Inside the rear of a brushless motor, one circuit board joins the coil ends, holds three Hall sensors and carries the cable socket. Its underside is the datum and the motor axis its centre, with the socket at the top. It rests on 24 pins of 1 mm, 32.3 mm from the axis, 7.5 degrees either side of every 30-degree step.

A 40 mm rotor must pass through it after soldering. The motor's bore is 72.4 mm, with a 16.6 mm wide window at the top. The socket has two rows of four pins, 0.64 mm square, at 3 mm pitch, the first row 40.4 mm from the axis. The sensors have three legs at 1.27 mm pitch and read the rim of an eight-pole, 40 mm magnet below the board. They must switch 120 electrical degrees apart. Phases carry up to 5 A; 5,000 boards a year.

The board has to be a ring: a 41 mm hole passes the rotor with 0.5 mm to spare, and the 71.4 mm outside leaves the same to the bore. A tongue 13.6 mm wide reaches through the window to 47.5 mm from the axis and carries the socket, so no loose wire joins the motor to its plug.

Eight poles are four pole pairs, so 120 electrical degrees is 30 on the board. The sensors stand at 45, 75 and 105 degrees, 21.9 mm from the axis, just outside the magnet's rim. About 1 mm of board is left between their holes and the inner edge.

The material is 1.6 mm FR4, etched and routed. Holes of 1.2 mm drop easily over all 24 pins at once; the socket's are 1.02 mm and the sensors' 0.75 mm.

The model, in build123d:

```python
"""Sensor board. Links the coils, and carries the Hall sensors underneath and the socket on top."""

import math
from build123d import *

STATOR_BORE = 41
SLOTS = 12
TERMINAL_R = 32.3
BOARD_THICK = 1.6
BOARD_BORE_R = STATOR_BORE / 2
BOARD_R = 35.7
TONGUE_WIDTH, TONGUE_R, TONGUE_CORNER, TERMINAL_HOLE = 13.6, 47.5, 1, 1.2
SENSOR_R = 21.9
SENSOR_ANGLES = (45, 75, 105)
SENSOR_PITCH, SENSOR_HOLE = 1.27, 0.75
SOCKET_R = 37.9
SOCKET_PITCH = 3
SOCKET_FIRST_ROW = 2.5
SOCKET_HOLE = 1.02


def polar(r, angle):
    return r * math.cos(math.radians(angle)), r * math.sin(math.radians(angle))


TERMINAL_ANGLES = [360 * (k + side) / SLOTS for k in range(SLOTS) for side in (-0.25, 0.25)]
TERMINALS = [polar(TERMINAL_R, a) for a in TERMINAL_ANGLES]


def across(r, angle):
    """A place on the board whose y points outward."""
    return Location((*polar(r, angle), 0), angle - 90)


SENSOR_PLACES = [across(SENSOR_R, a) for a in SENSOR_ANGLES]
SOCKET_WAYS = [((1.5 - k) * SOCKET_PITCH, SOCKET_R + SOCKET_FIRST_ROW + row * SOCKET_PITCH) for row in range(2) for k in range(4)]


def board_outline():
    with BuildSketch() as shape:
        Circle(BOARD_R)
        Rectangle(TONGUE_WIDTH, TONGUE_R, align=(Align.CENTER, Align.MIN))
        fillet([v for v in shape.vertices() if v.Y > BOARD_BORE_R], TONGUE_CORNER)
        Circle(BOARD_BORE_R, mode=Mode.SUBTRACT)
    return shape.sketch


with BuildPart() as board:
    with BuildSketch():
        add(board_outline())
        with Locations(*TERMINALS):
            Circle(TERMINAL_HOLE / 2, mode=Mode.SUBTRACT)
        with Locations(*SENSOR_PLACES):
            with GridLocations(SENSOR_PITCH, 0, 3, 1):
                Circle(SENSOR_HOLE / 2, mode=Mode.SUBTRACT)
        with Locations(*SOCKET_WAYS):
            Circle(SOCKET_HOLE / 2, mode=Mode.SUBTRACT)
    extrude(amount=BOARD_THICK)

result = board.part
```
